At the left end of an air conditioner's coil, this part holds 24 copper tubes, expanded to 6.28 mm, and half the coil's 2.5 kg, in condensing water. In mm forward of the wall and above the underside, three fin packs, each 84 × 25.4, start at (158, 90), (158, 174.3) and (103.8, 238.9) and lean 0, 40 and 135° back from upright; each has two rows of four tubes at 21 pitch, 6.35 and 19.05 from its inner face, the first 5.25 and 15.75 from its start. The coil goes on from the front, over a fan whose 20 mm rubber bearing sits at (100, 130), onto a ledge at height 111 and two screw posts 34 mm outboard, 20 from the wall, at heights 212 and 246. The front pack's foot stands in a drain pan 149 to 196 from the wall, its rim at height 105 and its lined floor, at this end, at 86; behind the fan, a gutter's lip stands at (49, 178.4). The right end plate, this one's mirror image, also holds an earth screw in its flange at height 229 and a room thermistor at (190, 150). Yearly need: 200,000.

Galvanised steel, 0.8 mm thick, is stiff enough for about 12 N and cheap to stamp, and the zinc stands the wet. The 24 holes are 6.25 mm, so the expanded tubes grip them.

The plate follows the three packs and also fills the arch between them and the fan, which stops air from going round the coil's end. Beside the fan its rear edge stops at the axis, with a half-round notch of 10 mm radius. The coil can therefore come on from the front, and the notch then closes round the rubber bearing.

The lower edge rests on the ledge. A flange, bent outward and 42 long, carries two 4.3 mm holes for the screws. The plate also has a third such hole and a front ear with an 8 mm hole. Both stay empty here: they serve the right end's earth screw and thermistor, so that one blank, bent the other way, does for both ends. Bare steel may gather dew; a test must show that it runs to the pan.

The part in CadQuery (millimetres):

```python
"""Left end plate. The wall is y = 0, with forward along -y; z is the height above the unit's underside."""

import math
import cadquery as cq

LIP = -104
DUCT = (-343, 247)  # the two end walls
DUCT_X = sum(DUCT) / 2
DUCT_FRONT = -116
LEDGE_Z = 111
SCROLL = [(-68, 171), (-37, 147, 60), (-37, 77.5, 85), (LIP, 10.5)]
GUTTER_TOP = 178.4
FAN = (-100, 130)
MOUNT_SEAT = 20
TUBE_D = 6
TUBE_PITCH, ROW_PITCH, ROW_TUBES = 21, 12.7, 4
FINS, FIN_PITCH, FIN_T, FIN_BORE = 390, 1.5, 0.15, TUBE_D + 0.25
SLAB_L, SLAB_W, PACK = ROW_TUBES * TUBE_PITCH, 2 * ROW_PITCH, (FINS - 1) * FIN_PITCH + FIN_T
SLAB_FOOT, SLAB_LEANS, SLAB_GAP = (-158, 90), (0, 40, 135), 0.3
HOLES = [(TUBE_PITCH * (k + 0.25 + row / 2), ROW_PITCH * (row + 0.5)) for row in (0, 1) for k in range(ROW_TUBES)]
END_T, END_REAR, END_FLANGE, END_SCREW, END_SCREW_Z, EARTH_Z, END_HOLE = 0.8, -20, 42, 34, (212, 246), 229, 4.3
PACK_X = (DUCT_X - PACK / 2, DUCT_X + PACK / 2)
PAN_RIM = 105
AIR_SENSOR = (-190, 150)
GROMMET_HOLE = 8


def outline(points):
    """A closed section; a point's third number is its corner radius."""
    corners = [p[:2] for p in points]
    sketch = cq.Sketch().polygon(corners + corners[:1])
    for p in points:
        if len(p) == 3:
            sketch = sketch.reset().vertices(cq.selectors.NearestToPointSelector((p[0], p[1], 0))).fillet(p[2])
    return sketch.reset()


def slab_planes():
    """Each fin pack's place: x along its length, y outward, z along the tubes."""
    start, planes = cq.Vector(PACK_X[0], *SLAB_FOOT), []
    for lean in SLAB_LEANS:
        a = math.radians(lean)
        planes.append(cq.Plane(origin=start, xDir=(0, math.sin(a), math.cos(a)), normal=(1, 0, 0)))
        start = planes[-1].toWorldCoords((SLAB_L + SLAB_GAP, 0, 0))
    return planes


SLABS = slab_planes()


def on_slab(slab, u, v):
    """A spot on a fin pack's end, as (y, z)."""
    p = SLABS[slab].toWorldCoords((u, v, 0))
    return p.y, p.z


def end_plate_outline():
    """Round the three packs, with an ear that holds the room thermistor on the right end plate only, and over the arch down to the chassis's ledge; from there water runs forward into the pan."""
    fan_y, front, (ear_y, ear_z) = FAN[0], on_slab(0, 0, SLAB_W + 1)[0], AIR_SENSOR
    sensor_ear = [(front, ear_z - 14, 2), (ear_y - 6.3, ear_z - 6, 3), (ear_y - 6.3, ear_z + 6, 3), (front, ear_z + 14, 2)]
    return [
        (*on_slab(0, -1, -1.5), 1),
        (*on_slab(0, -1, SLAB_W + 1), 1),
        *sensor_ear,
        (*on_slab(1, -8, SLAB_W + 1), 3),
        (on_slab(1, SLAB_L, SLAB_W)[0], 258, 3),
        (END_REAR - 3, 258),
        (END_REAR - 3, GUTTER_TOP, 2),
        (fan_y + 20, GUTTER_TOP, 3),
        (fan_y - 0.5, SCROLL[0][1], 3),
        (fan_y - 0.5, LEDGE_Z, 2),
        (DUCT_FRONT, LEDGE_Z, 10),
        (on_slab(0, 0, -1.5)[0], PAN_RIM + 2, 2),
    ]


END_FLANGE_Z = (END_SCREW_Z[0] - 10, END_SCREW_Z[1] + 12)
side = -1

t, x = END_T, PACK_X[side > 0]

plate = cq.Workplane("YZ", origin=(x, 0, 0)).placeSketch(outline(end_plate_outline())).extrude(side * t)

holes = (
    cq.Workplane("YZ", origin=(x - 2, 0, 0))
    .pushPoints([on_slab(s, *hole) for s in range(3) for hole in HOLES])
    .circle(FIN_BORE / 2)
    .pushPoints([FAN])
    .circle(MOUNT_SEAT / 2)
    .pushPoints([AIR_SENSOR])
    .circle(GROMMET_HOLE / 2)
    .extrude(4)
)

flange_section = [
    (x, END_REAR - 3),
    (x, END_REAR, 2 * t),
    (x + side * END_FLANGE, END_REAR),
    (x + side * END_FLANGE, END_REAR - t),
    (x + side * t, END_REAR - t, t),
    (x + side * t, END_REAR - 3),
]
flange = (
    cq.Workplane("XY", origin=(0, 0, END_FLANGE_Z[0]))
    .placeSketch(outline(flange_section))
    .extrude(END_FLANGE_Z[1] - END_FLANGE_Z[0])
)

screw_holes = (
    cq.Workplane("XZ", origin=(0, END_REAR, 0))
    .pushPoints([(x + side * END_SCREW, z) for z in (*END_SCREW_Z, EARTH_Z)])
    .circle(END_HOLE / 2)
    .extrude(2)
)

result = plate.cut(holes).union(flange).cut(screw_holes)
```
